- Toothed bar that drives a pipette's piston down in 1 mm steps, 100 µL each; mean dose within 1%.
- Heights are from the bar's lower end, tip empty; depths are forward of the piston's axis.
- Carriage: seat 12.8 mm wide and 8 mm high, ledged below, back face at depth 9.6 mm; 2.2 mm screw at height 4 mm.
- Fixed guide: opening 13 mm wide, depth 11.25 to 13.7 mm, height 64.5 to 67 mm. Its middle 10.8 mm is open back to depth 9.6 mm.
- Pawl: 3 mm wide, reaching depth 10.95 mm. It pushes with 25 N and leaves each driven tooth at height 70.35 mm. The sleeve round it reaches depth 10.1 mm.
- Filling lifts the bar up to 50 mm; the last 1 mm must stay undosed.
- Filling slider: two hooks centred at height 63 mm, 8 mm high and 1.3 mm thick, outer faces 9 mm apart, with 0.5 mm outward barbs. They grip 2.2 mm.
- 4 to 40 °C; 15,000 a year.

One percent of a 1 mm step is 0.01 mm, so tooth pitch decides the material. Glass-filled PPS shrinks little in the mould. Acetal shrinks by about 2%, and any scatter in that would go into the dose. The bar is gated at its foot so that the fibres run along it, and one mould half forms all the teeth.

Fifty saw teeth at 1 mm pitch, driving faces up, allow 49 single doses. They are 0.6 mm deep and the pawl covers 0.55 mm: 25 / (3 × 0.55) = 15 MPa. Shear at the 0.75 mm root is 25 / (3 × 0.75) = 11 MPa. The top tooth is at 69.35 mm, which leaves the last millimetre undosed. Above it the face is plain and 0.05 mm beyond the pawl's reach.

The teeth are 4.6 mm wide, to fit between the two slots for the slider's hooks. The bar itself is 12.7 × 2.2 mm, an easy fit in the guide.

The foot thickens to 4 mm. Its end lands on the carriage's seat, so the screw does not carry the dosing load.

The model, in build123d:

```python
"""Rack: its lower end, height 0, is at Z = 34.5; the piston's axis is the Z axis, and depth runs forward along -Y."""

from build123d import *

SLIDER_SLOT = (93, 153)
PITCH = 1
TEETH = 49
RESERVE, OVERTRAVEL = 1, 0.5  # the last dose ends short of the barrel's floor, and the slider reaches past it
PAWL_END, LOST_MOTION = 104.5, 0.35  # the pawl's lowest point, and the travel that play and give in the drive take from it
LAST_TOOTH = PAWL_END + LOST_MOTION  # where each stroke leaves the tooth that it drove
SCREW_HOLE = 2.4
DRAG_Z = 38.5
RACK_W, RACK_BACK, RACK_FACE, RACK_Z, RACK_TOP = 13, -13.6, -11.4, 34.5, 112
TOOTH_W, TOOTH_ROOT, TOOTH_TIP, RACK_FOOT_Y = 4.6, -11, -10.4, -9.6
HOOK_X = 3.2
HOOK_T = 1.3
HOOK_H = 8
BARB = 0.5
HOOK_Z = SLIDER_SLOT[0] + OVERTRAVEL + HOOK_H / 2
CARRIAGE_TOP = 42.5


def block(x, y, z, mode=Mode.ADD):
    """A box between limits; a single number is a width about the axis."""
    spans = [v if isinstance(v, tuple) else (-v / 2, v / 2) for v in (x, y, z)]
    with Locations(tuple(sum(s) / 2 for s in spans)):
        return Box(*(abs(b - a) for a, b in spans), mode=mode)


def at_y(y):
    """The XZ plane at y; its normal points to the front."""
    return Plane.XZ.offset(-y)


with BuildPart() as rack:
    block(RACK_W - 0.3, (RACK_BACK, RACK_FACE), (RACK_Z, RACK_TOP))
    # Saw teeth, driving faces upward; none above the last
    teeth = [point for i in range(TEETH, -1, -1) for z in [LAST_TOOTH - RESERVE - i * PITCH]
             for point in ((TOOTH_ROOT, z - 0.75), (TOOTH_TIP, z - 0.15), (TOOTH_TIP, z), (TOOTH_ROOT, z))]
    with BuildSketch(Plane.YZ):
        Polygon((RACK_FACE, teeth[0][1] - 0.4), *teeth, (TOOTH_ROOT, RACK_TOP), (RACK_FACE, RACK_TOP), align=None)
    extrude(amount=TOOTH_W / 2, both=True)
    # Foot, let into the carriage
    block(RACK_W - 0.3, (RACK_FACE, RACK_FOOT_Y), (RACK_Z, CARRIAGE_TOP))
    with Locations(at_y(RACK_BACK) * Pos(0, DRAG_Z)):
        CounterBoreHole(SCREW_HOLE / 2, 2.3, 2)
    for s in (1, -1):
        block((s * (HOOK_X - BARB - 0.3), s * (HOOK_X + HOOK_T + 0.05)), (RACK_BACK, RACK_FACE), (HOOK_Z - HOOK_H / 2 - 0.1, HOOK_Z + HOOK_H / 2 + 0.1), Mode.SUBTRACT)

result = rack.part
```
